Rain and spray must stay out of the electronics bay in the nose of a crop-spraying drone, and this cover closes it from above, in full sun, on 2,000 aircraft a year. Measured from the rear edge of the bay's rim on the centreline, the rim lies 184 mm to each side and is level for 112.5 mm forward, then climbs 0.53 mm per mm to corners 142 mm out at 248.5 mm and a tip at 279.5 mm; it carries a foam strip 2.5 mm wide and 2.3 mm high, and upright M3 threads stand on each side 173 mm out, 25.5 mm forward and 4 mm up, and 148 mm out, 161.5 mm forward and 32 mm up. Leads inside rise 16 mm above the level rim, and the tank behind leans forward over the bay, from 12 mm behind the datum near rim height to 48 mm ahead of it at 149 mm up.

The cover has to press evenly on a rim that bends upward, and last in the sun. ASA stands up to ultraviolet light, and injection moulding gives the shape in one piece.

The skin is 2 mm thick and made of flat facets; the creases between them stiffen it without ribs. Its back facet leans forward, as the tank does, and stays about 10 mm clear of it. The ridge climbs to 148 mm above the level rim, far above the leads.

The edge follows the rim 1.5 mm above it, which squeezes the 2.3 mm strip by 0.8 mm. Four bosses stand on the threaded seats and set that gap, so tightening the screws can't crush the foam. The bosses are upright, although the skin slopes. The screws then go in from straight above, and the mould opens along the same line without slides. Each has a 7 mm well for the screw's head and a 2 mm floor with a 4.2 mm hole.

The wells lie inside the line of the foam strip and fill with water, which, left open, they would let seep past the screw heads and through the 4.2 mm holes into the bay. So each well gets a plug of soft silicone, which stands up to the sun, 8 mm across and 6 mm long, pressed in above the screw's head. The well is about 7.2 mm wide there and squeezes the plug by 0.8 mm; even the shallower wells leave 9 mm above the head, so the plug stays below the skin. A pointed hook draws it out before the cover comes off, and a new plug goes in afterwards.

The model, in FreeCAD:

```python
"""Canopy. The rear edge of the bay's rim on the centreline lies at (0, -160.5, 758); the nose points to -y, and z is up."""

import math
import FreeCAD as App
import Part
from FreeCAD import Vector

Z_DECK = 758
COVER_WALL = 2
DRAFT = 1
FRONT_RIM = [(0, -440), (142, -409), (184, -273), (184, -160.5)]
RIM_KNEE, RIM_SLOPE, SEAL_T = -273, 0.53, 1.5
CANOPY_RIDGE, CANOPY_CORNER = ((0, -439, 860), (0, -219, 906)), (128, -212, 886)
CANOPY_SCREWS = [(173, -186, 762), (148, -322, 790)]  # their wells stand upright


def tan(angle):
    return math.tan(math.radians(angle))


def polar(r, angle):
    return r * math.cos(math.radians(angle)), r * math.sin(math.radians(angle))


def both_sides(half):
    """A right half and its mirror image, as one ring."""
    return [*half, *[(-p[0], *p[1:]) for p in reversed(half) if p[0]]]


def block(x0, x1, y0, y1, z0, z1):
    return Part.makeBox(x1 - x0, y1 - y0, z1 - z0, Vector(x0, y0, z0))


def post(x, y, z0, z1, d, draft):
    """An upright cone that narrows from d at its start."""
    return Part.makeCone(d / 2, d / 2 - (z1 - z0) * tan(draft), z1 - z0, Vector(x, y, z0))


def trim(shape, point, normal):
    """Cuts away all that lies beyond a plane, on the side of its normal."""
    beyond = block(-1000, 1000, -1000, 1000, 0, 1000)
    beyond.Placement = App.Placement(point, App.Rotation(Vector(0, 0, 1), normal))
    return shape.cut(beyond)


def rim_z(y):
    return Z_DECK + max(0, RIM_KNEE - y) * RIM_SLOPE


def on_rim(points, lift=0):
    return [(x, y, rim_z(y) + lift) for x, y in points]


def above_rim(lift=0):
    side = [(-520, rim_z(-520) + lift), (RIM_KNEE, Z_DECK + lift), (0, Z_DECK + lift), (0, 1000), (-520, 1000)]
    points = [Vector(-400, y, z) for y, z in side]
    return Part.Face(Part.makePolygon(points + points[:1])).extrude(Vector(800, 0, 0))


def canopy_skin(wall=0):
    """The wedge, cut facet by facet, or the room inside it."""
    nose, corner, knee, heel = on_rim(FRONT_RIM, SEAL_T)
    brow, peak = CANOPY_RIDGE
    facets = [(brow, CANOPY_CORNER, peak), (nose, corner, brow), (corner, knee, CANOPY_CORNER), (knee, heel, CANOPY_CORNER), (heel, (0, *heel[1:]), peak)]
    skin = block(-200, 200, -460, -140, Z_DECK - 5, 920)
    for a, b, c in facets:
        normal = (Vector(*b) - Vector(*a)).cross(Vector(*c) - Vector(*a))
        normal.normalize()
        for side in (1, -1) if abs(normal.x) > 1e-9 else (1,):
            out = Vector(side * normal.x, normal.y, normal.z)
            skin = trim(skin, Vector(side * a[0], *a[1:]) - out * wall, out)
    return skin


screws = both_sides(CANOPY_SCREWS)
canopy = canopy_skin().cut(canopy_skin(COVER_WALL))
canopy = canopy.common(above_rim(SEAL_T))
canopy = trim(canopy, Vector(0, FRONT_RIM[-1][1] - 0.7, Z_DECK + SEAL_T), Vector(0, *polar(1, DRAFT)))  # a land for the gate
post_room = canopy_skin(COVER_WALL / 2)
canopy = canopy.fuse([post(x, y, z, 900, 11, -DRAFT).common(post_room) for x, y, z in screws]).removeSplitter()
canopy = canopy.cut([post(x, y, z + COVER_WALL, 900, 7, -DRAFT) for x, y, z in screws])  # a silicone plug, 8 x 6, seals each well above the screw's head
canopy = canopy.cut([Part.makeCylinder(4.2 / 2, COVER_WALL + 1, Vector(x, y, z - 0.5)) for x, y, z in screws])

result = canopy.removeSplitter()
Part.show(result)
```
